A driverless vehicle steers each drive wheel through a ring gear. This part drives that gear from a reducer's shaft. Heights are measured upwards from the shaft's lower end.

- Gear: 90 teeth, module 2.5, 20° pressure angle, face from 0 to 16 mm. Its axis is 135 mm from the shaft's.
- Shaft: 16 mm diameter, pointing down. A 5 mm wide key lies from 2 to 30 mm, its top 10 mm from the axis.
- A plate lies above, its underside at 37 mm.
- Torque on the ring gear: 140 N m rated, 190 N m peak, both ways.
- The gear turns ±100° at up to 90°/s.
- Open to floor dust; greased at service.
- It must not creep down the shaft.
- 300 a year.

The centre distance fixes the tooth count: 2 × 135 / 2.5 − 90 = 18, just above the 17 at which a 20° tooth starts to be undercut.

Peak torque here is 190 / 5 = 38 N m, or 1.7 kN at the 22.5 mm pitch radius. Over the gear's 16 mm face that bends the teeth with roughly 140 MPa, which heat-treated 42CrMo4 bears well. The teeth are 18 mm wide, so they cover the gear's face even if the height is 1 mm out.

The blank is turned, hobbed and broached. Its hub is 34 mm in diameter, below the 38.75 mm root circle, so the hob runs out freely over it. At 34 mm overall length the pinion grips nearly all of the shaft below the plate and stays 4 mm clear of the plate. The keyway carries the torque. An M5 set screw through the hub, opposite the key and above the teeth, stops the pinion from creeping down.

The model, in CadQuery:

```python
"""Steering pinion. Origin: the shaft's axis, on the pinion's underside, 1 mm below the shaft's lower end."""

import math
import cadquery as cq


def polar(radius, angle):
    return radius * math.cos(math.radians(angle)), radius * math.sin(math.radians(angle))


LEAD_IN = 0.5
MODULE = 2.5
PINION_TEETH = 18
BACKLASH = 0.12
PINION = dict(t=18, hub=34, length=34, screw=26)
SHAFT_KEY = dict(w=5, to=10, play=0.3)  # DIN 6885 A 5 x 5


def teeth(count, height):
    """Involute teeth of 20 degrees along z, the first on x."""
    pitch = MODULE * count / 2
    base, tip, root = pitch * math.cos(math.radians(20)), pitch + MODULE, pitch - 1.25 * MODULE
    involute = lambda r: math.degrees(math.tan(math.acos(base / r)) - math.acos(base / r))
    half = lambda r: math.degrees((math.pi * MODULE / 2 - BACKLASH) / (2 * pitch)) + involute(pitch) - involute(r)
    flank = (base + tip) / 2
    step = 360 / count
    wheel = cq.Workplane("XY").moveTo(*polar(root, -half(base)))
    for k in range(count):
        middle = k * step
        wheel = (
            wheel.lineTo(*polar(base, middle - half(base)))
            .threePointArc(polar(flank, middle - half(flank)), polar(tip, middle - half(tip)))
            .threePointArc(polar(tip, middle), polar(tip, middle + half(tip)))
            .threePointArc(polar(flank, middle + half(flank)), polar(base, middle + half(base)))
            .lineTo(*polar(root, middle + half(base)))
            .threePointArc(polar(root, middle + step / 2), polar(root, middle + step - half(base)))
        )
    return wheel.close().extrude(height)


bore = 16
hub = (
    cq.Workplane("XY", origin=(0, 0, PINION["t"]))
    .circle(PINION["hub"] / 2)
    .extrude(PINION["length"] - PINION["t"])
)
keyway = cq.Workplane("XY").box(
    SHAFT_KEY["to"] + SHAFT_KEY["play"], SHAFT_KEY["w"], PINION["length"], centered=(False, True, False)
)
screw = cq.Workplane("YZ", origin=(0, 0, PINION["screw"])).circle(5 / 2).extrude(-PINION["hub"])

pinion = (
    teeth(PINION_TEETH, PINION["t"])
    .union(hub)
    .cut(cq.Workplane("XY").circle(bore / 2).extrude(PINION["length"]))
    .faces(">Z")
    .edges(cq.selectors.RadiusNthSelector(0))
    .chamfer(LEAD_IN)
    .cut(keyway)
    .cut(screw)
)

result = pinion
```
